- Brings a motor's turn through a robot's forearm to a gear in the wrist.
- Measured from the motor end of the shaft: a coupling with a slot for a 7 mm tang covers the first 14 mm; needle bearings of 10 mm run directly on the shaft at 36 to 50 mm and 628.5 to 642.5 mm; a mitre gear, bore 10 mm, has a key 3 × 3 × 12 centred at 675.5 mm; a 6800 ball bearing sits at 722 to 727 mm.
- Room: a turning tube with a 13 mm bore lies round it between the needle bearings.
- It is pushed in from the wrist end, through both needle bearings.
- Torque 3 Nm, 6 Nm at peak; 2,500 rpm when the axis turns at full speed. A 50:1 reduction follows.
- Needed: 400 a year.

Needles running straight on the shaft need a hard, ground surface. Bought hardened shafting of 10 mm has it already, so the part is sawn to 727 mm and needs no turning or grinding along its length.

At peak the shear stress is 16 × 6,000/(π × 10³) = 31 MPa in the round shaft, and about twice that in the tang. The shaft winds up about 3°, which the reduction turns into 0.06°.

Whirling is the closer limit. Taken as simply supported over 592 mm between the needles, the shaft whirls near 3,400 rpm, above the 2,500 it runs at. The supports beyond them should raise that to an estimated 4,500 rpm, still to be tested.

Two flats make a tang 7 mm thick and 16 mm long, 2 mm more than the coupling covers. The key seat is 1.8 mm deep. Nothing stands above 10 mm, and both ends are chamfered, so the shaft passes through the needles.

CAD program (build123d, mm):

```python
"""Inner shaft. z runs along it from the motor end, at -65, to the wrist end, at 662."""

from collections import namedtuple
from build123d import *

SHOULDER_OUT, SHOULDER_HIGH = 300, 750
LINK_LENGTH, FOREARM_OFFSET, FOREARM_LENGTH = 700, 165, 735
LINK_LEAN, FOREARM_RISE, WRIST_BEND = 50, 9.5, 101
WORLD = Location()
FAR = Rot(-90, 0, 0)
NEAR = Rot(90, 0, 0)
AHEAD = Rot(0, 90, 0)
SHOULDER = Pos(SHOULDER_OUT, 0, SHOULDER_HIGH)
ARM = SHOULDER * Rot(0, -LINK_LEAN, 0)  # z along the link arm
HEAD = ARM * Pos(0, 0, LINK_LENGTH)
ELBOW = HEAD * Rot(0, LINK_LEAN - FOREARM_RISE, 0)  # x along the forearm
TUBE = ELBOW * Pos(0, 0, FOREARM_OFFSET)
WRIST = TUBE * Pos(FOREARM_LENGTH, 0, 0)
HAND = WRIST * Rot(0, WRIST_BEND, 0)  # x toward the flange
Key = namedtuple("Key", "wide long deep")  # DIN 6885; deep: its seat in the shaft
GEAR_KEY = Key(3, 12, 1.8)
LEAD = 0.5
TIGHT = 0.01
CUP = 12  # the first of the wrist's cross shafts lies so much farther out
Mitre = namedtuple("Mitre", "teeth bore hub back screw_at screw")
TUBE_MITRE = Mitre(32, 20, 34, 46, 40, 6)
SMALL_MITRE = Mitre(20, 10, 18, 27, 23, 4)
SIDE_CENTRES = 105
MIDDLE_SHAFT = (20 + TIGHT, 13, -49, 597.5)
INNER_SHAFT = (10, 0, -65, 662)
TANG = 7
TANG_LENGTH = 16
GEAR_KEY_AT = 19.5
TUBE_KEY_AT = 39.5
ALONG = AHEAD * Rot(0, 0, 180)  # z along the forearm, x up
MIDDLE_SHAFT_AT, INNER_SHAFT_AT = (TUBE * ALONG * Rot(0, 0, -180 / gear.teeth) for gear in (TUBE_MITRE, SMALL_MITRE))  # half a tooth on, to mesh
APEX = WRIST * Pos(-SIDE_CENTRES, 0, 0)
FAR_CROSS, NEAR_CROSS = APEX * FAR, APEX * NEAR
BEND_SHAFT_AT, FLANGE_SHAFT_AT = HAND * NEAR, HAND * ALONG * Rot(0, 0, 180 / SMALL_MITRE.teeth)
CROSS_SHAFTS = [FAR_CROSS * Pos(0, 0, CUP), NEAR_CROSS, BEND_SHAFT_AT]
GEAR_KEYS = [(MIDDLE_SHAFT_AT, MIDDLE_SHAFT[0], FOREARM_LENGTH - SIDE_CENTRES - TUBE_KEY_AT), (INNER_SHAFT_AT, INNER_SHAFT[0], FOREARM_LENGTH - SIDE_CENTRES - GEAR_KEY_AT),
             *((place, SMALL_MITRE.bore, GEAR_KEY_AT) for place in (*CROSS_SHAFTS, FLANGE_SHAFT_AT))]  # shaft, its diameter, the key's middle
ON_END = (Align.CENTER, Align.CENTER, Align.MIN)
CUT = Mode.SUBTRACT


def outline(points, at=WORLD):
    """A closed sketch through (u, v) or (u, v, corner): a positive corner is rounded, a negative one chamfered."""
    with BuildSketch(Plane(at)) as sketch:
        with BuildLine():
            Polyline([p[:2] for p in points], close=True)
        make_face()
        for u, v, corner in (p for p in points if len(p) == 3):
            vertex = sketch.vertices().sort_by_distance((u, v, 0))[0]
            fillet(vertex, corner) if corner > 0 else chamfer(vertex, -corner)
    return sketch.sketch


def turned(profile, at=WORLD, mode=Mode.ADD):
    """A profile in radius and height, revolved about z."""
    revolve(outline(profile, at * NEAR), Axis(at.position, Plane(at).z_dir), mode=mode)


def key_seat(d, key, z):
    """A round-ended seat on the +x side of a shaft, with its middle at z."""
    with BuildSketch(Plane.YZ.offset(d / 2 - key.deep)) as slot:
        with Locations((0, z)):
            SlotOverall(key.long, key.wide, rotation=90)
    extrude(slot.sketch, amount=key.wide, mode=CUT)


def drive_shaft(d, bore, start, end):
    turned([(bore / 2, start), (d / 2, start, -LEAD), (d / 2, end, -LEAD), (bore / 2, end)])


with BuildPart() as shaft:
    drive_shaft(*INNER_SHAFT)
    key_seat(INNER_SHAFT[0], GEAR_KEY, GEAR_KEYS[1][2])
    with Locations([(0, side * (TANG + INNER_SHAFT[0]) / 2, INNER_SHAFT[2]) for side in (1, -1)]):
        Box(INNER_SHAFT[0], INNER_SHAFT[0], TANG_LENGTH, align=ON_END, mode=CUT)

result = shaft.part
```
